On each side of a machine's bridge, a steel upright stands 12.3 mm inside the outer face, and this piece fills that depth along the upright's leaning front edge and carries one end of a sheet cover 1.52 mm thick. Measured from the base's front and the bench, the edge is upright at y 530 mm from z 668 down to 556, then slopes back to y 560 at z 385; a cable duct's front face stands behind at y 558.8. The upright has M5 threads at y 546, z 540 and 630, and the cover's M4 screws enter from the front at z 578 and 658, midway in the depth; the load is the cover's weight and a hand leaning on it, and with one on each side 600 are made a year.

The cover's screws enter an edge only 12.3 mm wide and need real thread. A folded sheet box would need nuts inside it. Solid aluminium takes M4 threads 8 mm deep directly, with about 4 mm of metal on each side, so the piece is milled from 6061-T6 bar and powder coated.

Its front follows the upright's edge, with the same 12 mm rounding at the knee, so the two read as one thick post. The back stops 0.3 mm before the duct. Down the slope the piece narrows, and it ends at z 411 with a blunt tip 3 mm wide, as a point would be fragile and sharp.

Two M5 button screws pass straight through. With plain holes and the cover's threads at mid-depth, the same piece fits left and right.

The model, in build123d:

```python
"""Upright filler. Lies before the duct, and makes the leaning edge as wide as upright and duct together; it carries the beam cover."""

import math
from collections import namedtuple
from build123d import *

RIGHT = (1, 0, 0)
FRONT = (0, -1, 0)
UP = (0, 0, 1)
CUT = Mode.SUBTRACT
ON_BASE = (Align.CENTER, Align.CENTER, Align.MIN)
SKIN = 1.21
PANEL = 1.52
PLATE = 12.7
PITCH = {3: 0.5, 4: 0.7, 5: 0.8, 6: 1, 8: 1.25}
CLEARANCE = {3: 3.4, 4: 4.5, 5: 5.5, 6: 6.6, 8: 9}
COUNTERBORE = {3: 6.5, 4: 8, 5: 9, 6: 11, 8: 14}
CAP, DOME, SUNK = "Cap screw", "Button screw", "Countersunk screw"
Fix = namedtuple("Fix", "points way d length grip head", defaults=[CAP])


def grid(xs, ys, zs):
    """Every point with these coordinates; a plain number stands for one."""
    xs, ys, zs = [v if isinstance(v, (list, tuple)) else [v] for v in (xs, ys, zs)]
    return [(x, y, z) for x in xs for y in ys for z in zs]


def pair(half, middle=0):
    return (middle - half, middle + half)


BASE_HALF = 355
CORE = 330
POST_Y, POST_Z, POST_KNEE, POST_NOSE = (560, 682), (50, 668), 385, (530, 556)
BEAM_AT = (0, 570, 618)
FILLER_T, FILLER_TIP = BASE_HALF - CORE - PLATE, 3
FILLER_FIX = Fix(grid(CORE + PLATE, 546, (540, 630)), RIGHT, 5, 20, FILLER_T, DOME)  # right side
X_COVER_Y = POST_NOSE[0] - BEAM_AT[1]
X_COVER_FIX = Fix(grid(pair(BASE_HALF - FILLER_T / 2), X_COVER_Y, pair(40)), FRONT, 4, 8, PANEL, DOME)


def at(point, way=UP, x=None):
    """A place whose z points along way."""
    return Plane(point, x_dir=x, z_dir=way).location


def step(point, way, distance):
    return tuple(Vector(point) + Vector(way) * distance)


def shifted(fix, by):
    return fix._replace(points=[step(p, by, 1) for p in fix.points])


def outline(corners):
    """A sketch through corners (u, v) or (u, v, radius)."""
    points = [c[:2] for c in corners]
    if sum(a[0] * b[1] - b[0] * a[1] for a, b in zip(points, points[1:] + points[:1])) < 0:
        points.reverse()
    with BuildSketch() as sketch:
        Polygon(*points, align=None)
        for u, v, radius in [c for c in corners if len(c) == 3 and c[2]]:
            fillet(sketch.vertices().sort_by_distance((u, v, 0))[0], radius)
    return sketch.sketch


def prism(axis, corners, span, mode=Mode.ADD):
    """Extrudes an outline over a span of x (corners are y, z), y (x, z) or z (x, y)."""
    low, high = sorted(span)
    plane = {"x": Plane.YZ.offset(low), "y": Plane.XZ.offset(-high), "z": Plane.XY.offset(low)}[axis]
    extrude(plane * outline(corners), amount=high - low, dir=plane.z_dir, mode=mode)


def rounds(points, way, d, length, mode=Mode.ADD):
    with Locations(*[at(p, way) for p in points]):
        Cylinder(d / 2, length, align=ON_BASE, mode=mode)


def drill(points, way, d, depth):
    rounds(points, way, d, depth, CUT)


def tapped(fix, through=None):
    """The threads of a screw pattern: through a wall, or blind with room under the tip."""
    into = tuple(-v for v in fix.way)
    depth = through or math.ceil(fix.length - fix.grip + 1.5 * PITCH[fix.d])
    drill(fix.points, into, fix.d, depth)
    if not through:
        drill(fix.points, into, round(fix.d - PITCH[fix.d], 1), depth + 2 * PITCH[fix.d])


def cleared(fix, thick=None):
    """The clearance holes of a screw pattern; the heads are sunk where the piece is thicker than the grip."""
    drill(fix.points, fix.way, CLEARANCE[fix.d], fix.grip)
    seats = [step(p, fix.way, fix.grip) for p in fix.points]
    if thick:
        drill(seats, fix.way, COUNTERBORE[fix.d], thick - fix.grip)
    if fix.head == SUNK:
        with Locations(*[at(p, fix.way) for p in seats]):
            Cone(fix.d / 2, 1.12 * fix.d, 0.62 * fix.d, align=(Align.CENTER, Align.CENTER, Align.MAX), mode=CUT)


(front, chin), rear = POST_NOSE, POST_Y[0] - SKIN - 0.3
tip = chin - (rear - FILLER_TIP - front) * (chin - POST_KNEE) / (POST_Y[0] - front)
with BuildPart() as filler:
    prism("x", [(rear, tip), (rear, POST_Z[1]), (front, POST_Z[1], 3), (front, chin, 12), (rear - FILLER_TIP, tip)], (CORE + PLATE, BASE_HALF))
    cleared(FILLER_FIX)
    tapped(shifted(X_COVER_FIX, BEAM_AT))

result = filler.part
```
